A mower's raised lid is open in front. Fill that opening with a removable plate that lets in at least 40 cm² of air.

Using mm from the machine's middle at ground level: the lid's underside is at about z = 608. M4 screws come down through it at x = 252, y = 0 and ±110, and at x = 238, y = ±130. The front edges of the lid's sides run from (286, ±149, 608) down and out to (335, ±189, 541). Below is a steel sill with its top at z = 525, which the plate must not touch, or it will rattle.

The plate goes in last, from the front, and there is no room for a spanner behind it. Twigs hit it as the machine drives through brush. 300 a year.

The plate slopes with the lid's front edges, from x = 283 under the top to x = 335 at the foot, so brush slides up over it. The front of its foot is 1.5 mm above the sill, but the sheet's thickness lies behind and below that, so the rear edge clears the sill by only 0.9 mm. A fold 1° too tight would use that up: trim 1 mm off the foot before the plate is made, which gives 1.7 mm. I make it from 1.5 mm DC01, laser cut and folded.

The sloping face is 97 mm high. Three upright slots, 68 × 24 mm with round ends, give 3 × 15.1 = 45 cm². They stand 68 mm apart, so broad strips of 44 mm between them take the knocks.

The face alone would leave a triangle open at each side, because the lid widens downward. Two folded wings fill those, out to y = ±189, but for a wedge above the sill that grows to 12 mm at each outer end. That is half a slot's width, so it lets in no thicker twig than the slots do.

A flange turns back 57 mm under the lid's top, far enough to reach both rows of screws. Its five 5.4 mm holes hold pressed-in M4 nuts, so the plate is fitted from above with one key. Slot rims and edges are broken by 0.3 mm.

The part in CadQuery (millimetres):

```python
"""Front vent."""

import math
import cadquery as cq

CLINCH_HOLE = {4: 5.4, 5: 6.4, 6: 8.7}
EDGE_BREAK = 0.3  # brushed onto both faces of the large blanks before they are folded
SKIN = 1.5
LID_FRONT, LID_REAR, LID_FOOT = cq.Vector(286, 149, 608.5), cq.Vector(-235, 193, 604.5), cq.Vector(-258, 232, 547)
SILL_Z = 521
VENT_TOP_X, VENT_FOOT_X, VENT_SLOT, VENT_SLOT_PITCH = 283, 335, (68, 24), 68
LID_SCREW_X, LID_SCREW_Y, LID_CORNER_SCREW = 252, (-110, 0, 110), (238, 130)
SILL_T = 4


def lid_z(x):
    """Height of the lid's top at x."""
    return LID_FRONT.z + (x - LID_FRONT.x) * (LID_FRONT.z - LID_REAR.z) / (LID_FRONT.x - LID_REAR.x)


def place(body, plane):
    """A piece drawn flat on XY, set on its plane."""
    return cq.Workplane(obj=body.val().moved(cq.Location(plane)))


# sharp corners of the left half
half_width = LID_FRONT.y - 2
flange_x = LID_CORNER_SCREW[0] - 12
top = cq.Vector(VENT_TOP_X, half_width, lid_z(VENT_TOP_X))
foot = cq.Vector(VENT_FOOT_X, 126, SILL_Z + SILL_T + 1.5)
tail = cq.Vector(flange_x, half_width - 6, lid_z(flange_x))
lid_side = (LID_FOOT - LID_FRONT).cross(LID_REAR - LID_FRONT)
wing_x, wing_z = VENT_FOOT_X - 2, 538
wing_y = LID_FRONT.y - (lid_side.x * (wing_x - LID_FRONT.x) + lid_side.z * (wing_z - LID_FRONT.z)) / lid_side.y - 1.5
wing = cq.Vector(wing_x, wing_y, wing_z)

# outer faces of the sheet, each with its normal outward
lid_up = (LID_REAR - LID_FRONT).cross(cq.Vector(0, -1, 0))
face_plane = cq.Plane(
    origin=((top.x + foot.x) / 2, 0, (top.z + foot.z) / 2),
    xDir=(0, 1, 0),
    normal=(top.z - foot.z, 0, foot.x - top.x),
)
flange_plane = cq.Plane(origin=(top.x, 0, top.z), xDir=(0, 1, 0), normal=lid_up)
wing_plane = cq.Plane(origin=top, xDir=foot - top, normal=(foot - top).cross(wing - top))

# bends: the flange folds inward, the wings outward
flange_angle = face_plane.zDir.getAngle(flange_plane.zDir)
wing_angle = face_plane.zDir.getAngle(wing_plane.zDir)
flange_setback = 2 * SKIN * math.tan(flange_angle / 2)
wing_setback = SKIN * math.tan(wing_angle / 2)

# slotted face
height = math.hypot(top.x - foot.x, top.z - foot.z)
side_length = (foot - top).Length
foot_half = foot.y - wing_setback * side_length / height
top_half = half_width - (half_width - foot.y) * flange_setback / height - wing_setback * side_length / height
face_top = height / 2 - flange_setback
slots = (
    cq.Workplane("XY")
    .rarray(VENT_SLOT_PITCH, 1, 3, 1)
    .slot2D(VENT_SLOT[0], VENT_SLOT[1], 90)
    .extrude(2 * SKIN, both=True)
)
face = (
    cq.Workplane("XY")
    .polyline([(-foot_half, -height / 2), (foot_half, -height / 2), (top_half, face_top), (-top_half, face_top)])
    .close()
    .extrude(-SKIN)
    .faces("<Y").edges("|X").chamfer(EDGE_BREAK)
    .cut(slots)
    .edges("not |Z")
    .edges(cq.selectors.BoxSelector((-85, -40, -5), (85, 40, 5)))
    .chamfer(EDGE_BREAK)
)

# flange under the lid, with its bend
depth = math.hypot(top.x - tail.x, top.z - tail.z)
root_half = half_width - (half_width - tail.y) * flange_setback / depth
flange_bend = (
    cq.Workplane("XZ", origin=(0, flange_setback, 0))
    .moveTo(0, -SKIN / 2)
    .rect(2 * (top_half - SKIN), SKIN)
    .revolve(math.degrees(flange_angle), (0, -2 * SKIN), (1, -2 * SKIN))
)
flange = (
    cq.Workplane("XY")
    .polyline([(-root_half, flange_setback), (root_half, flange_setback), (tail.y, depth), (-tail.y, depth)])
    .close()
    .extrude(-SKIN)
    .edges("not(|Z or <Y)").chamfer(EDGE_BREAK)
    .union(flange_bend)
)

# wing, with its bend, which stops short of the flange's
tip = wing_plane.toLocalCoords(wing)
root_start = tip.x * wing_setback / tip.y
root_end = side_length + (tip.x - side_length) * wing_setback / tip.y
bend_start = ((half_width - top_half) * (half_width - foot.y) + flange_setback * height) / side_length + SKIN
wing_bend = (
    cq.Workplane("XZ", origin=(0, wing_setback, 0))
    .moveTo((bend_start + root_end) / 2, -SKIN / 2)
    .rect(root_end - bend_start, SKIN)
    .revolve(math.degrees(wing_angle), (1, SKIN), (0, SKIN))
)
wing_sheet = (
    cq.Workplane("XY")
    .polyline([(root_start, wing_setback), (root_end, wing_setback), (tip.x, tip.y)])
    .close()
    .extrude(-SKIN)
    .edges("not(|Z or <Y)").chamfer(EDGE_BREAK)
    .union(wing_bend)
)
left_wing = place(wing_sheet, wing_plane)

# clinch holes for the lid's screws
corner_x, corner_y = LID_CORNER_SCREW
screws = [(y, 0) for y in LID_SCREW_Y] + [(s * corner_y, LID_SCREW_X - corner_x) for s in (-1, 1)]
holes = (
    cq.Workplane(cq.Plane(origin=(LID_SCREW_X, 0, lid_z(LID_SCREW_X) + SKIN), xDir=(0, 1, 0), normal=lid_up))
    .pushPoints(screws)
    .circle(CLINCH_HOLE[4] / 2)
    .extrude(6, both=True)
)

result = (
    place(face, face_plane)
    .union(place(flange, flange_plane))
    .union(left_wing)
    .union(left_wing.mirror("XZ"))
    .cut(holes)
)
```
